Between the right side of a fitted wardrobe and the masonry is a gap, nominally 22 mm wide, that varies with the wall. Design the strip that fills it and carries the trim.

Heights are from the floor, depths from the wardrobe's front plane. The strip stands on a base at height 63; the recess ends at 2,200. It goes in from the front once the wardrobe is in place, and is then shimmed. Three 6 mm wall screws come through the wardrobe's side at depth 176, heights 270, 510 and 1,810, and must pass through it into the wall. A 12 mm trim board weighing about 2 kg is glued and pinned to its front edge. At the top, a wooden crosspiece 38 mm deep, between heights 2,119 and 2,182, butts against its inner face and is to be held by it.

Dry room. 300 a year, right-hand only.

An 18 mm thickness leaves about 4 mm of the gap for shims. The wall screws set the width: at depth 176 they need wood round them, so the strip is 220 mm wide and runs 44 mm past them. Solid softwood that wide would shrink and cup with the seasons. Softwood plywood stays flat, and its 18 mm front edge takes glue and pins.

The strip is 2,119 mm long, from the base to the crosspiece's top at 2,182, which leaves 18 mm under the recess's head.

Three 6.5 mm holes match the wall screws. They also guide the 5 mm masonry drill, so nothing has to be marked on the wall. Two countersunk holes at depth 19, heights 2,135 and 2,166, take 5 x 50 screws into the crosspiece's end. Their heads sink in the outer face and leave the shim gap free. All the holes are routed in one set-up.

CAD program (OpenSCAD, mm):

```openscad
// Right ground.

$fn = 96;

HEIGHT = 2020;
T = 18;  // the wardrobe's boards
BASE_W = 38;  // softwood ladder, levelled and screwed to the walls before the carcass goes on; the crosspiece has the same section
BASE_H = 63;
GROUND_T = 18;  // plywood beside each side, shimmed to the wall from the front; it carries the trim
GROUND_W = 220;
SIDE_H = HEIGHT + 2 * T;
Z_HEAD = BASE_H + SIDE_H;  // the crosspiece lies on the carcass
CARCASS_SCREW = [5, 50];
WALL_SCREW = [6, 100];  // concrete screw: no plug, and its 5 mm masonry drill passes the clearance holes
CLEARANCE = [[3.5, 4], [5, 5.5], [6, 6.5]];
BASE_SCREW_Z = [16, 47];
WALL_Y = 176;  // through side and ground
WALL_Z = [270, 510, 1810];

eps = 0.01;

module hole(d) {
    translate([-eps, 0, 0])
        rotate([0, 90, 0])
            cylinder(h = GROUND_T + 2 * eps, d = d);
}

// 90 degree countersink, open to +x
module csk_hole(d, csk_d) {
    hole(d);
    translate([GROUND_T - csk_d / 2, 0, 0])
        rotate([0, 90, 0])
            cylinder(h = csk_d / 2 + eps, r1 = 0, r2 = csk_d / 2 + eps);
}

difference() {
    translate([0, 0, BASE_H])
        cube([GROUND_T, GROUND_W, SIDE_H + BASE_H]);

    for (z = WALL_Z)
        translate([0, WALL_Y, z])
            hole(lookup(WALL_SCREW[0], CLEARANCE));

    for (z = BASE_SCREW_Z)
        translate([0, BASE_W / 2, Z_HEAD + z])
            csk_hole(lookup(CARCASS_SCREW[0], CLEARANCE), 2 * CARCASS_SCREW[0]);
}
```
